- Keeps a plastic water tray in place on a machine's steel floor when the machine is rolled over a threshold. Two are used, one on each long side.
- Datum: the floor, and the tray's straight outer edge.
- The tray's rim is flat, its top 52 mm above the floor. It is 7 mm wide from outer edge to mouth.
- The floor has a pilot hole for a 4.2 mm tapping screw, 10 mm outside the tray's edge. The screw is driven from above.
- There are 27 mm free outside the tray's edge on one long side. On the other, a wall's 0.8 mm flange lies on the floor from 18 mm outside the edge.
- Load: the full tray weighs about 4 kg; allow 20 N sideways at the rim.
- Warm and damp. 2,400 a year.

The clip has to reach over the rim and stand on the floor, which makes a Z: foot, upright and lip. Folded from 1.2 mm galvanised steel it needs no tool, and the zinc copes with damp air.

The upright stands 1 mm off the tray's edge. The lip's underside is 53 mm above the floor, 1 mm over the rim. A fold can be 0.3 mm out and a formed tray 0.5 mm, so with a gap of only 0.1 mm some clips would squeeze the rim; 1 mm leaves 0.2 mm at worst. The lip covers the whole width of the rim.

The foot points away from the tray, 16 mm long, so a screwdriver comes straight down beside the lip. Its 4.5 mm hole is 9 mm from the upright's inner face, which keeps the 8 mm screw head off the bend.

The clip is 40 mm wide. With 20 N at the rim, the foot of the upright sees 20 × 51 / 9.6 = 106 MPa, which mild steel sheet bears.

Lengthwise the two clips on the long sides don't hold the tray. The machine goes through a door end first, along the tray's length, and there only friction would resist, about 0.3 × 39 = 12 N against a 20 N jolt. So two more of the same clip are used, one at the middle of each short side, where more than 70 mm of floor is free. The floor's designer is asked for a 3.2 mm pilot hole for each, 10 mm outside the tray's edge as on the long sides. That makes four clips a machine, and 4,800 a year.

The part in CadQuery (millimetres):

```python
"""Tray clip. Origin on the floor at the upright's inner face, 1 mm outside the tray's edge; +Y points away from the tray."""

import cadquery as cq

PLATE = 1.2
PLASTIC = 2
CLEAR = 4.5
TRAY = (400, 200, 50, 20, 6)
RIM = 7
TRAY_CLIP = (40, 16)
LIP_Z = TRAY[2] + PLASTIC + 1  # the lip's underside clears the rim by 1 mm, as fold and tray can be 0.8 mm out
TRAY_CLIP_SCREW = (0, TRAY_CLIP[1] - 7)

(w, foot), top = TRAY_CLIP, LIP_Z + PLATE
near = cq.selectors.NearestToPointSelector

clip = (
    cq.Workplane("YZ")
    .polyline(
        [
            (foot, 0),
            (foot, PLATE),
            (PLATE, PLATE),
            (PLATE, top),
            (-RIM - 2, top),
            (-RIM - 2, LIP_Z),
            (0, LIP_Z),
            (0, 0),
        ]
    )
    .close()
    .extrude(w / 2, both=True)
    # outside of the bends
    .edges(near((0, 0, 0)) + near((0, PLATE, top)))
    .fillet(2 * PLATE)
    # inside of the bends
    .edges(near((0, PLATE, PLATE)) + near((0, 0, LIP_Z)))
    .fillet(PLATE)
    # screw hole in the foot
    .copyWorkplane(cq.Workplane("XY", origin=(0, 0, PLATE)))
    .pushPoints([TRAY_CLIP_SCREW])
    .hole(CLEAR, 8)
)

result = clip
```
